Three gripper jaws slide in this housing, which also closes the cylinder below, at up to 8 bar. Datum: centre of its underside; angles from jaw 1.

- Jaws at 0, 120, 240°: T-shaped, foot 25.6 x 11.94, neck 13.94, underside at 12, outer end at radius 54 shut and 64 open. Each takes 2,500 N upward and 50 N m tipping.
- Wedge: head of three 10 mm arms, one toward each jaw, within a 48 mm circle, 8 high, underside travelling from 8.5 to 22; 15.94 mm rod, X-ring 15.54 x 2.62.
- Piston stops at height 0 on a 35 mm hub.
- Lower housing: spigot 75.92 x 4.5 round a 63 mm bore, with a 73 x 1.5 O-ring in a 73.7 mm groove at height 2.5; M5 screws at radius 47, 19° either side of each jaw, entering 8 mm; 4 mm pin, 5 proud, radius 47, 90°.
- Mounting screws: M6 from above, radius 45, at 60, 180, 300°.
- Cover: 2 mm plate, sides at radius 19.5 (jaws) and 23.5, M3x8 at radius 19 between jaws, top below 33.
- 4 mm switches below the jaws, radius 47.5.
- M5 purge and grease ports at 300°.
- 500 a year.

Three jaws centre a part only if their guides meet on one axis, so all three T-slots are milled in one clamping, from a turned 6061-T6 blank. Hard anodising makes the slots the bearing itself. They are 26 x 12 mm with a 14 mm neck, 0.06 mm over the jaw in height and at the neck before coating.

The lips over each foot are 8 mm thick. With a jaw open, 36 mm of them carries 2,500 N at about 10 MPa in bending on average, and under 30 MPa at the mouth. Scallops between the jaws go down to 14 mm, so that a key reaches the mounting screws; at least 7 mm of wall stays beside each guide.

Underneath, a 45 mm boss inside the spigot's recess stops the piston and houses the rod seal. The pin enters a radial slot, so only the spigot centres. The cover is let in 1.3 mm, which puts its top at 32.7. The purge and grease ports end in the wedge's pocket.

CAD program (build123d, mm):

```python
"""Upper housing."""

from math import radians, tan
from build123d import *

JAW_ANGLES = (0, 120, 240)
SCALLOP_ANGLES = tuple(a + 60 for a in JAW_ANGLES)
PORT_ANGLE = SCALLOP_ANGLES[2]
LEAD = 0.3  # chamfer on the mouths of seats and threads
EDGE, JOINT_EDGE = 0.3, 0.1  # chamfer on outer edges; the housings meet in a hairline
PITCH = {3: 0.5, 5: 0.8, 6: 1, 8: 1.25}  # ISO 261 coarse threads
TAP_DRILL = {3: 2.5, 5: 4.2, 6: 5, 8: 6.8}
RUN_OUT = 2  # pitches that a blind hole is drilled beyond its thread
BODY_D = 116
FLAT_R = 54  # the three jaw flats and the port flat
UPPER_H = 32
MOUNT_R, MOUNT_D = 45, TAP_DRILL[8]  # clears M6 from above; the M8 threads for screws from below are in the lower housing
MOUNT_HEAD_D, MOUNT_HEAD_DEPTH = 11, 5.5  # for ISO 4762 M6
SENSOR_R, SENSOR_D, SENSOR_MOUTH = 47.5, 4.3, 3  # C-slot for 4 mm round cylinder switches
SENSOR_TOP, SENSOR_END_Z, SENSOR_END_D = 10, 7.5, 4  # in the upper housing a cross hole ends the slot
TIE_R, TIE_SPREAD = 47, 19  # housing screws, a pair under each jaw
TIE_ANGLES = tuple(a + side * TIE_SPREAD for a in JAW_ANGLES for side in (-1, 1))
TIE_THREAD = 9.4
PIN_R = 47
PIN_ANGLE = 90
PIN_L = 12
PIN_SET = 7  # it stands on a shoulder in an H7 hole of the lower housing
PIN_SLOT_W, PIN_SLOT_RUN, PIN_SLOT_DEPTH = 4.05, 1, PIN_L - PIN_SET + 0.5  # a radial slot above it, so only the spigot centres
SPIGOT_D = 76
SPIGOT_H = 4.5
PORT_Y = 12
SCALLOP_R, SCALLOP_CENTRE, SCALLOP_Z = 60, 92.5, 14
GUIDE_Z, GUIDE_W, GUIDE_H, NECK_W = 12, 26, 12, 14
GUIDE_BEVEL = 0.8  # clears the radius at the jaw's neck
POCKET_D, POCKET_Z, RELIEF_X = 26, 8, 30  # room for the wedge, a little below the guides
BOSS_D, RECESS_DEPTH = 45, SPIGOT_H + 0.2  # the piston stops on the boss
RECESS_LEAD_R, RECESS_LEAD_ANGLE = 0.5, 30  # lead-in for the spigot's O-ring
ROD_BORE = 16  # H7 before anodising
ROD_GROOVE_D, ROD_GROOVE_W, ROD_GROOVE_Z = 20.5, 3.1, 3.8  # squeezes the rod seal by 13%
SERVICE_Z, SERVICE_END, SERVICE_POINT, SERVICE_THREAD = 8.8, 11, 0.76, 8  # M5 purge and grease ports
COVER_JAW_R = 19.5
COVER_SCREW_SIDE_R = 23.5
COVER_CORNER = 5
COVER_SEAT_DEPTH, COVER_SEAT_GAP = 1.3, 0.2  # it is let into the housing, so that the fingers pass over it
COVER_SCREW_R, COVER_THREAD = 19, 7
UP = (Align.CENTER, Align.CENTER, Align.MIN)
DOWN = (Align.CENTER, Align.CENTER, Align.MAX)
OUTWARD = (Align.MIN, Align.CENTER)
STANDING = (Align.CENTER, Align.MIN)
FLIP = Rot(180, 0, 0)
SIDEWAYS = Rot(0, 90, 0)


def about(angle, x=0, y=0, z=0):
    """A place in the frame of the jaw or flat that lies at this angle round the axis."""
    return Rot(0, 0, angle) * Pos(x, y, z)


def hole(d, depth, lead=0):
    """A hole down from each current location, with a chamfer at its mouth."""
    Cylinder(d / 2, depth, align=DOWN, mode=Mode.SUBTRACT)
    if lead:
        Cone(d / 2, d / 2 + lead, lead, align=DOWN, mode=Mode.SUBTRACT)


def tapped_hole(size, depth, lead=LEAD):
    """A blind metric thread with its run-out."""
    hole(size, depth, lead)
    hole(TAP_DRILL[size], depth + RUN_OUT * PITCH[size])


def body_outline():
    with BuildSketch() as outline:
        Circle(BODY_D / 2)
        with Locations([about(a, FLAT_R) for a in (*JAW_ANGLES, PORT_ANGLE)]):
            Rectangle(BODY_D, BODY_D, align=OUTWARD, mode=Mode.SUBTRACT)
    return outline.sketch


def guide_section(grow=0):
    """The inverted T of a jaw's guide."""
    with BuildSketch() as section:
        Rectangle(GUIDE_W, GUIDE_H, align=STANDING)
        Rectangle(NECK_W, UPPER_H, align=STANDING)
        chamfer(section.vertices().sort_by_distance((0, GUIDE_H, 0))[:2], GUIDE_BEVEL)
        if grow:
            offset(amount=grow, kind=Kind.INTERSECTION)
    return section.sketch


def cover_outline(grow=0):
    with BuildSketch() as outline:
        RegularPolygon(COVER_JAW_R + grow, 3, major_radius=False, rotation=SCALLOP_ANGLES[0])
        RegularPolygon(COVER_SCREW_SIDE_R + grow, 3, major_radius=False, mode=Mode.INTERSECT)
        fillet(outline.vertices(), COVER_CORNER + grow)
    return outline.sketch


with BuildPart() as housing:
    extrude(body_outline(), UPPER_H)
    chamfer(housing.edges().group_by(Axis.Z)[0], JOINT_EDGE)
    # Scallops with the mounting holes
    with BuildSketch(Plane.XY.offset(SCALLOP_Z)):
        with Locations([about(a, SCALLOP_CENTRE) for a in SCALLOP_ANGLES]):
            Circle(SCALLOP_R)
    extrude(amount=UPPER_H, mode=Mode.SUBTRACT)
    chamfer(housing.edges().group_by(Axis.Z)[-1], EDGE)
    with Locations([about(a, MOUNT_R, 0, SCALLOP_Z) for a in SCALLOP_ANGLES]):
        hole(MOUNT_D, SCALLOP_Z)
        hole(MOUNT_HEAD_D, MOUNT_HEAD_DEPTH, LEAD)
    # Seat of the cover, with its lead-in
    seat = cover_outline(COVER_SEAT_GAP)
    extrude(Pos(0, 0, UPPER_H) * seat, -COVER_SEAT_DEPTH, mode=Mode.SUBTRACT)
    loft([Pos(0, 0, UPPER_H - LEAD) * seat, Pos(0, 0, UPPER_H) * cover_outline(COVER_SEAT_GAP + LEAD)], ruled=True, mode=Mode.SUBTRACT)
    # T-guides, each with a lead-in at its mouth
    for a in JAW_ANGLES:
        across = about(a, 0, 0, GUIDE_Z) * Plane.YZ.location
        extrude(across * guide_section(), FLAT_R, mode=Mode.SUBTRACT)
        loft([across * Pos(0, 0, FLAT_R - LEAD) * guide_section(), across * Pos(0, 0, FLAT_R) * guide_section(LEAD)], ruled=True, mode=Mode.SUBTRACT)
    # Wedge pocket
    with BuildSketch(Plane.XY.offset(POCKET_Z)):
        Circle(POCKET_D / 2)
        with PolarLocations(RELIEF_X / 2, len(JAW_ANGLES)):
            SlotCenterToCenter(RELIEF_X, NECK_W)
    extrude(amount=UPPER_H, mode=Mode.SUBTRACT)
    # Rod bore with its seal groove, and the recess for the spigot round the stop boss
    with Locations((0, 0, POCKET_Z)):
        hole(ROD_BORE, POCKET_Z, LEAD)
    with BuildSketch(Plane.XZ):
        with Locations((0, ROD_GROOVE_Z)):
            Rectangle(ROD_GROOVE_D / 2, ROD_GROOVE_W, align=OUTWARD)
        Polygon((BOSS_D / 2, 0), (SPIGOT_D / 2 + RECESS_LEAD_R, 0), (SPIGOT_D / 2, RECESS_LEAD_R / tan(radians(RECESS_LEAD_ANGLE))),
                (SPIGOT_D / 2, RECESS_DEPTH), (BOSS_D / 2, RECESS_DEPTH), align=None)
    revolve(axis=Axis.Z, mode=Mode.SUBTRACT)
    # Ends of the sensor slots
    with Locations([about(a, SENSOR_R) for a in JAW_ANGLES]):
        Cylinder(SENSOR_D / 2, SENSOR_TOP, align=UP, mode=Mode.SUBTRACT)
        Box(FLAT_R, SENSOR_MOUTH, SENSOR_END_Z, align=(*OUTWARD, Align.MIN), mode=Mode.SUBTRACT)
    with Locations([about(a, FLAT_R, 0, SENSOR_END_Z) * SIDEWAYS for a in JAW_ANGLES]):
        hole(SENSOR_END_D, FLAT_R - SENSOR_R)
    # Threads for the housing and cover screws, and the clocking slot
    with Locations([about(a, TIE_R) * FLIP for a in TIE_ANGLES]):
        tapped_hole(5, TIE_THREAD)
    with Locations([about(a, COVER_SCREW_R, 0, UPPER_H - COVER_SEAT_DEPTH) for a in SCALLOP_ANGLES]):
        tapped_hole(3, COVER_THREAD)
    with BuildSketch():
        with Locations(about(PIN_ANGLE, PIN_R)):
            SlotCenterToCenter(PIN_SLOT_RUN, PIN_SLOT_W)
    extrude(amount=PIN_SLOT_DEPTH, mode=Mode.SUBTRACT)
    # Purge and grease ports, which open into the floor of the wedge pocket
    with Locations([about(PORT_ANGLE, FLAT_R, side * PORT_Y, SERVICE_Z) * SIDEWAYS for side in (-1, 1)]):
        hole(5, SERVICE_THREAD, LEAD)
        hole(TAP_DRILL[5], FLAT_R - SERVICE_END)
        with Locations((0, 0, SERVICE_END - FLAT_R)):
            Cone(0, TAP_DRILL[5] / 2, SERVICE_POINT, align=DOWN, mode=Mode.SUBTRACT)

result = housing.part
```
